Air reaches the main muscle of a small soft arm through this connector, which lies loose in the line, on the table beside the stand.
- One side: the muscle, a silicone tube in a braid, 5 mm outside and 3 mm inside. It is pushed on by hand, then whipped with twine over 6 mm of its length and set with glue. The finished collar is 6 mm across and needs a face to be glued to.
- Other side, in line: polyurethane air tube, 4 mm outside and 2.5 mm inside, pushed on and pulled off by hand.
- Pressure: 0 to 0.4 MPa, without leaks at either end.
- Small flow; a stroke may take about a second.
- People need something to hold while they push the tubes on.
- Five a year, with no money for tooling.

Both tubes seal by being stretched over a stem, so this is two barbed stems with a grip between them. The muscle's stem is 3.2 mm, 0.2 mm over its bore, and 6 mm long to suit the whipping. One barb half way stands 0.15 mm proud, and the twine squeezes the tube down on it. The air tube's stem is 2.7 mm by 7 mm, with a taller barb of 0.25 mm because no twine holds it there.

Pressure pushes either tube off with less than 4 N (0.4 MPa on a 3.5 mm circle).

The body between them is 8.4 mm across and 12 mm long, enough for two fingers, and its flat end gives the collar a face to be glued to. A 1.2 mm passage leaves at least 0.65 mm of wall in the thinner stem.

Resin printing makes barbs this fine without a mould. The piece stands upright in the printer so that the passage drains.

The model, in OpenSCAD:

```openscad
// Locking inlet.

$fn = 96;

OUTSIDE = 5;
WALL = 1;  // silicone tube and braid as one wall
TUBE_BORE = 2.5;
STEM_L = 6;
STRETCH = 0.2;  // a stem is so much thicker than the muscle's bore
BARB = 0.15;
LEAD_IN = 0.3;
// the 4 x 2.5 air tube goes on this barb: its height, and the length of its stem
TUBE_BARB = 0.25;
TUBE_BARB_L = 7;
INLET_D = 8.4;
INLET_L = 12;
INLET_EDGE = 1.2;
INLET_BORE = 1.2;

// The flank of a stem from its root to its tip, with one barb half way.
function barbed(r, barb, root, tip) =
    let (middle = (root + tip) / 2)
    [[r, root], [r, middle], [r + barb, middle], [r - LEAD_IN / 3, tip]];

// The flank of the stem in a muscle's end. It points to -z from the face at z = 0 that the muscle is pushed up to.
function stem() = barbed((OUTSIDE + STRETCH) / 2 - WALL, BARB, 0, -STEM_L);

function reversed(points) = [for (i = [len(points) - 1 : -1 : 0]) points[i]];

module inlet() {
    r = INLET_D / 2;
    bore = INLET_BORE / 2;
    muscle_side = reversed(stem());
    tube_side = barbed((TUBE_BORE + STRETCH) / 2, TUBE_BARB, INLET_L, INLET_L + TUBE_BARB_L);

    rotate_extrude()
        polygon(concat(
            [[bore, -STEM_L]],
            muscle_side,
            [[r, 0], [r, INLET_L - INLET_EDGE], [r - INLET_EDGE, INLET_L]],
            tube_side,
            [[bore, INLET_L + TUBE_BARB_L]]
        ));
}

inlet();
```
